- Front of a plug-in input/output card, 6 units high, in a 19-inch cage. It closes the slot and frames the card's connector and switch.
- Datum: the slot's left pitch line, at mid-height. The next slot begins at 20.32 mm. Front height to IEC 60297-3: 261.85 mm.
- The cage's rails take M2.5 screws at 7.62 mm, 127.925 mm above and below the datum.
- On the line at 10.16 mm: a ribbon header, 8.8 × 68 mm, centred 65 mm up; an address switch, 10 × 34 mm, centred 48.5 mm down; status openings at +17, −17 and −76 mm.
- Two board brackets touch its back at 10.16 mm, 112.975 mm up and down. Their captive M2.5 screws stand out 8 mm and pass into hand grips with threads 7 mm deep.
- Drawing the card takes up to 150 N (estimate), from grips to brackets.
- 240 a year.

A flat plate is enough, because the pull on the grips goes straight through their screws into the brackets. The plate is only clamped between them. It is laser-cut from 2.28 mm 5052-H32, tumbled and powder-coated, so 240 a year need no tool.

The thickness also suits the captive screws. Of their 8 mm, 5.7 mm is left for the grip's 7 mm thread. With a plate under 1 mm they would reach the thread's end before they clamp.

The panel is 19.92 mm wide, which leaves 0.4 mm to its neighbour. Header and switch openings are 0.4 mm larger than the parts, 0.2 mm on each side, since both parts are soldered to the board and cannot shift. Beside the switch, the widest opening, 4.8 mm of plate remains at each edge.

Four 2.9 mm holes clear the M2.5 screws: two for the cage's rails and two for the grips. The three status holes are 2.5 mm.

CAD program (OpenSCAD, mm):

```openscad
// Output panel.

$fn = 96;

PANEL = 2.28;
CLEAR = 2.9;  // clearance hole for M2.5
U = 44.45;
HP = 5.08;
ROW = 122.5 / 2;  // screw rows of a 3 U tier
FRONT_H = 261.85;
FRONT_ROW = ROW + 1.5 * U;
FRONT_GAP = 0.4;
BOARD_H = 233.35;
CARD_X = 2 * HP;  // line of front connectors, lamps and handles
BRACKET_Z = BOARD_H / 2 - 3.7;

// width and height, where each passes the panel
RIBBON_HEADER = [8.8, 68];
ADDRESS_SWITCH = [10, 34];

OUTPUT_FRONT = [[RIBBON_HEADER, 65], [ADDRESS_SWITCH, -48.5]];
STATUS_HOLES = [17, -17, -76];
STATUS_D = 2.5;

pitches = 4;

module front_screws() {
    for (end = [-1, 1])
        translate([1.5 * HP, end * FRONT_ROW])
            circle(d = CLEAR);
}

// Plug-in front to IEC 60297-3, from its left pitch line; holes are diameter and height.
module front_panel(parts = [], holes = []) {
    rotate([90, 0, 0])
        linear_extrude(PANEL)
            difference() {
                translate([pitches * HP / 2, 0])
                    square([pitches * HP - FRONT_GAP, FRONT_H], center = true);
                front_screws();
                for (part = parts)
                    translate([CARD_X, part[1]])
                        square(part[0] + [FRONT_GAP, FRONT_GAP], center = true);
                for (hole = holes)
                    translate([CARD_X, hole[1]])
                        circle(d = hole[0]);
            }
}

front_panel(
    OUTPUT_FRONT,
    concat(
        [for (end = [-1, 1]) [CLEAR, end * BRACKET_Z]],
        [for (z = STATUS_HOLES) [STATUS_D, z]]
    )
);
```
